Belts 184 mm wide carry solar cells through a soldering machine in steps of 158 mm at 400 mm/s, one every 2.8 s, and each is driven by a roller that keeps the belt's inner face 44 mm from the axis. From the roller's middle, the inner faces of the two side plates lie at ±95 mm; on one side a gearhead's 14 mm shaft reaches in to 75 mm from the middle, with a key 5 mm wide and 16 mm long whose top is 9 mm from the axis, and on the other a 6203 bearing, 17 x 40 x 12 mm, begins at 95 mm. Rated torque is 22 N·m with peaks of 44 N·m, the belt may arrive at 80 °C, and 400 rollers are used a year.

A roller that starts and stops every 2.8 s should be light. In 7075 aluminium the 88 mm barrel weighs about 6080 x 186 x 2.81e-6 = 3.2 kg; steel would be nearly three times as heavy. At 186 mm it is 2 mm wider than the belt and clears each side plate by 2 mm.

The gearhead's shaft carries one end, so only the other needs a bearing. Its journal is turned to 17.01 mm to grip the inner ring, in the same chucking as the barrel, so both run true. A 22 mm shoulder touches that ring alone.

The bore is 24 mm deep and takes 18 mm of shaft. Its keyway is slotted from the end into a 6 mm cross hole, where the tool runs out. An M6 set screw bears on the middle of the key, in a hole drilled 5 mm and tapped from the barrel's surface into the keyway, 9 mm from the end. At peak torque the key presses with 44000/(8 x 2 x 11) = 250 MPa, near the 275 MPa or so at which 6061 yields. The set screw's thread also cuts up to 3.3 mm out of the 11 mm that bears on each side of the keyway. That can raise the pressure to 44000/(8 x 2 x 7.7) = 357 MPa, 30% over yield, so 6061 is too weak. The roller is made of 7075-T6, which yields at about 500 MPa and is only 4% heavier.

The model, in OpenSCAD:

```openscad
// Drive roller, of aluminium 7075-T6.

$fn = 96;
eps = 0.01;

LARGE_HEAD_SHAFT = 14;
K5 = 0.01;
ROLLER_BEARING_BORE = 17;  // 6203
ROLLER_BEARING_WIDTH = 12;
ROLLER_BEARING_JOURNAL = ROLLER_BEARING_BORE + K5;
KEY_WIDTH = 5;
KEYWAY_TOP = 9.3;
KEYWAY_LENGTH = 20;
ROLLER_D = 88;
BELT_HALF = 95;
SET_SCREW_D = 6;
SET_SCREW_INSET = 11;  // from the side plate

r = ROLLER_D / 2;
face = BELT_HALF - 2;
j = ROLLER_BEARING_JOURNAL / 2;
end = BELT_HALF + ROLLER_BEARING_WIDTH;

// A profile of [radius, z], revolved about z.
module turned(profile) {
    rotate_extrude($fn = 192) polygon(profile);
}

// One end is keyed to the gearhead's shaft; the set screw bears on the key
difference() {
    turned([
        [0, -face], [r - 1, -face], [r, 1 - face], [r, face - 1], [r - 1, face],
        [j + 2.5, face], [j + 2.5, BELT_HALF], [j, BELT_HALF],
        [j, end - 0.5], [j - 0.5, end], [0, end]
    ]);

    translate([0, 0, -face - eps])
        cylinder(d = LARGE_HEAD_SHAFT, h = 24 + eps);

    translate([0, -KEY_WIDTH / 2, -face - eps])
        cube([KEYWAY_TOP, KEY_WIDTH, KEYWAY_LENGTH + eps]);

    // the slotting tool runs out in it
    translate([0, 0, KEYWAY_LENGTH - face])
        rotate([0, 90, 0])
            cylinder(d = KEY_WIDTH + 1, h = r + eps);

    // for the set screw: drilled 5 and tapped M6, drawn as wide as its thread
    translate([0, 0, SET_SCREW_INSET - BELT_HALF])
        rotate([0, 90, 0])
            cylinder(d = SET_SCREW_D, h = r + eps);
}
```
